Each of a motor's twelve stator teeth needs an insulator at both ends, under 45 turns of 0.71 wire at 220 V and up to 155 °C. Datum: the stack's end face and the motor's axis, Y along the tooth.

- Tooth: 6.4 wide from Y 25.2 to 33.3. Tip: 10.4 wide, from radius 24.
- Yoke: Y 33.3 to radius 37.5, with a 1.6 hole at Y 34.7.
- Sheet pegs, 1.2 across and 0.25 high, at Y 26.8 and 31.3.
- Sector: 30 degrees. The next segment's tongue, radius 0.7, passes on its edge at radius 36.
- At one end only, two 1.0 terminal pins with a 1.04 knurled foot stand at radius 34.6, 7.5 degrees to each side, their feet 1.4 above the stack. A wiring board lies 5.7 above the stack, and wire is wrapped 1.42 high on the pins beneath it.

We need 720,000 a year from one tool.

One tool means one shape for both ends, so every piece has the pin holes and half of them stay empty. I mould it in PPS-GF40, which stands 155 °C and fills thin walls.

A floor 1.2 thick covers the tooth, with its edges rounded to 1 mm so that the wire does not turn a sharp corner. Cheeks 5.7 high hold the coil between them and carry the board.

A 1.5 peg enters the yoke's hole, and two legs reach 2.5 down on either side of the tip, so the piece cannot turn while it is wound. Two pits underneath, 0.35 deep, clear the sheets' pegs, and notches let the next tongue by.

The pin holes sit in the middle of the outer cheek, with 0.46 of wall on each side. The knurl is 0.04 larger than the hole, which brittle PPS only tolerates if the hole is within 0.02. Pits 1.5 deep at the top take the wrapped wire.

The model, in CadQuery:

```python
"""Insulator. The bobbin's end on a tooth; the stack's end face is z = 0. A peg in the yoke and two legs astride the tip locate it."""

import math
import cadquery as cq

FRAME = 80
SLOTS = 12
STATOR_BORE = 48
TOOTH_W, TIP_W, TIP_Y, TOOTH_Y, YOKE_Y = 6.4, 10.4, 24.3, 25.2, 33.3
TONGUE_R = 0.7
TONGUE_AT = 36
LOCK_D = 1.2
LOCK_H = 0.25
STATOR_LOCKS = ((0, 26.8), (0, 31.3))
PEG_D = 1.5
PEG_Y = 34.7
PEG_L = 2.5
END_T = 1.2
END_R = 1
END_WALL_H = 5.7
END_WALL_RADII = (24.2, 35.6)
COIL_WIRE = 0.71
LEAD_R = 34.6
LEAD_ANGLE = 7.5
PIN_D, PIN_L, PIN_OUT, WRAP_H = 1, 6, 0.5, 1.5  # terminal pins, with the coil's ends wrapped on them
WIRING_T = 1.2
LOCK_CLEAR_D, LOCK_CLEAR_H = LOCK_D + 0.6, LOCK_H + 0.1


def tan(degrees):
    return math.tan(math.radians(degrees))


def polar(radius, degrees):
    return radius * math.cos(math.radians(degrees)), radius * math.sin(math.radians(degrees))


HALF = 180 / SLOTS
PIN_PLACES = [polar(LEAD_R, 90 + a) for a in (LEAD_ANGLE, -LEAD_ANGLE)]
PIN_FLOOR = END_WALL_H + WIRING_T + PIN_OUT - PIN_L


def slot_middle(y, less):
    """How far a tooth's share of the slot reaches at y."""
    return y * tan(HALF) - less / math.cos(math.radians(HALF))


def end_wall(y0, y1):
    """A cheek of the bobbin between two heights, inside the tooth's sector."""
    angle = 0.6
    lean = END_WALL_H * tan(angle)
    inner, outer = END_WALL_RADII
    wall = (
        cq.Workplane("XY")
        .polyline([(side * slot_middle(y, 0.1), y) for side, y in ((-1, y0), (1, y0), (1, y1), (-1, y1))])
        .close()
        .extrude(END_WALL_H, taper=angle)
        .intersect(cq.Workplane(obj=cq.Solid.makeCone(outer, outer - lean, END_WALL_H)))
        .cut(cq.Workplane(obj=cq.Solid.makeCone(inner, inner + lean, END_WALL_H)))
    )
    for side in (1, -1):  # lets the next segment's tongue by
        x, y = polar(TONGUE_AT, 90 + side * HALF)
        radius = TONGUE_R + 0.15
        wall = wall.cut(cq.Workplane(obj=cq.Solid.makeCone(radius, radius + lean, END_WALL_H, cq.Vector(x, y, 0))))
    return wall


insulator = (
    cq.Workplane("XZ", origin=(0, TOOTH_Y - 0.2, 0))
    .rect(TOOTH_W, 2 * END_T)
    .extrude(-(YOKE_Y - TOOTH_Y + 0.4))
    .intersect(cq.Workplane("XY").box(FRAME, FRAME * 2, FRAME, centered=(True, True, False)))
    .edges("|Y and >Z")
    .fillet(END_R)
    .union(end_wall(STATOR_BORE / 2 - 2, TOOTH_Y))
    .union(end_wall(YOKE_Y, FRAME))
)

inside, outside = TIP_W / 2 + 0.05, slot_middle(TIP_Y - 0.6, 0.12)
low, high = TIP_Y - 0.6, TOOTH_Y - 0.1
for side in (1, -1):
    leg = (
        cq.Workplane("XY", origin=(side * (inside + outside) / 2, (low + high) / 2, 0))
        .rect(outside - inside, high - low)
        .extrude(-PEG_L, taper=1)
    )
    insulator = insulator.union(leg)

peg = cq.Solid.makeCone(PEG_D / 2 - 0.1, PEG_D / 2, PEG_L, cq.Vector(0, PEG_Y, -PEG_L))
insulator = insulator.union(cq.Workplane(obj=peg))

# room for the last sheet's pegs
insulator = insulator.cut(
    cq.Workplane("XY").pushPoints(STATOR_LOCKS).circle(LOCK_CLEAR_D / 2).extrude(LOCK_CLEAR_H)
)
insulator = insulator.cut(
    cq.Workplane("XY", origin=(0, 0, PIN_FLOOR)).pushPoints(PIN_PLACES).circle(PIN_D / 2).extrude(END_WALL_H)
)
insulator = insulator.cut(
    cq.Workplane("XY", origin=(0, 0, END_WALL_H - WRAP_H))
    .pushPoints(PIN_PLACES)
    .rect(PIN_D + 2 * COIL_WIRE + 0.4, 3.2)
    .extrude(WRAP_H)
)

result = insulator
```
